This small insert sits in the roof of a robotic mower and holds two metal pins, so that a raindrop bridging them tells the mower to go home. The roof has an oval pocket 13.2 × 27.2 mm and 3.5 mm deep. Two 6 mm holes go through its 3 mm floor, 10 mm apart along the pocket's length and centred. The insert is glued in, and no rain may pass it into the roof. The pins have knurled shanks 2.04 mm across and heads 3.6 mm across and 1.5 mm high; their tails must reach wires below the roof. It stands in full sun and rain, carries no load, and 20,000 are needed each year.

The part must insulate the pins, hold them firmly and catch a drop between them. ASA insulates and stands sunlight, and it moulds easily at this size.

The body is an oval of 13 × 27 mm, 3.5 mm thick, so it fills the pocket flush with 0.1 mm of clearance all round. Glue on the pocket's floor and wall fills that gap, holds the insert and seals the two holes. A dish 1 mm deep and 7 × 21 mm at its top is sunk in the face. Water collects there and joins the two heads, where a flat top would let a small drop run off. The heads rest on the dish's floor and stand 0.5 mm above the face.

Two stems of 5.8 mm go through the roof's holes. They locate the insert and lengthen the grip on each pin to 6 mm. Their bores are 1.95 mm, so the knurl presses in with 0.09 mm of interference and needs no other fixing. But a knurl doesn't seal: water that stands in the dish can creep along its grooves into the roof, so as drawn the insert doesn't yet keep the rain out. A bead of neutral-cure silicone must go round each shank, close under the head, before the pin is pressed home; the top of the head stays bare. The stems have draft and point the same way as the body's taper, so a simple two-part mould is enough.

CAD program (CadQuery, mm):

```python
"""Rain sensor."""

import cadquery as cq

DRAFT, FINE_DRAFT = 1, 0.6  # degrees on walls; on bosses, ribs and bores
SIDES = (-1, 1)
RAIN_SIZE = (13, 27)
RAIN_PIN_Y = 5
RAIN_HOLE = 6


def oval(size, depth, draft=DRAFT, grow=0):
    """A rounded rectangle, larger by grow all round, that is drawn in from z = 0 down to depth."""
    outline = (
        cq.Sketch()
        .rect(size[0] + 2 * grow, size[1] + 2 * grow)
        .vertices()
        .fillet(min(size) / 2 - 0.3 + grow)
    )
    return cq.Workplane("XY").placeSketch(outline).extrude(-depth, taper=draft)


pins = [(0, s * RAIN_PIN_Y) for s in SIDES]

pegs = (
    cq.Workplane("XY", origin=(0, 0, -3.5))
    .pushPoints(pins)
    .circle((RAIN_HOLE - 0.2) / 2)
    .extrude(-3.5, taper=FINE_DRAFT)
)
bores = cq.Workplane("XY").pushPoints(pins).circle(1.95 / 2).extrude(-7)

sensor = (
    oval(RAIN_SIZE, 3.5)
    .cut(oval(RAIN_SIZE, 1, draft=30, grow=-3))  # a drop stands here, between the pins
    .union(pegs)
    .cut(bores)
)

result = sensor
```
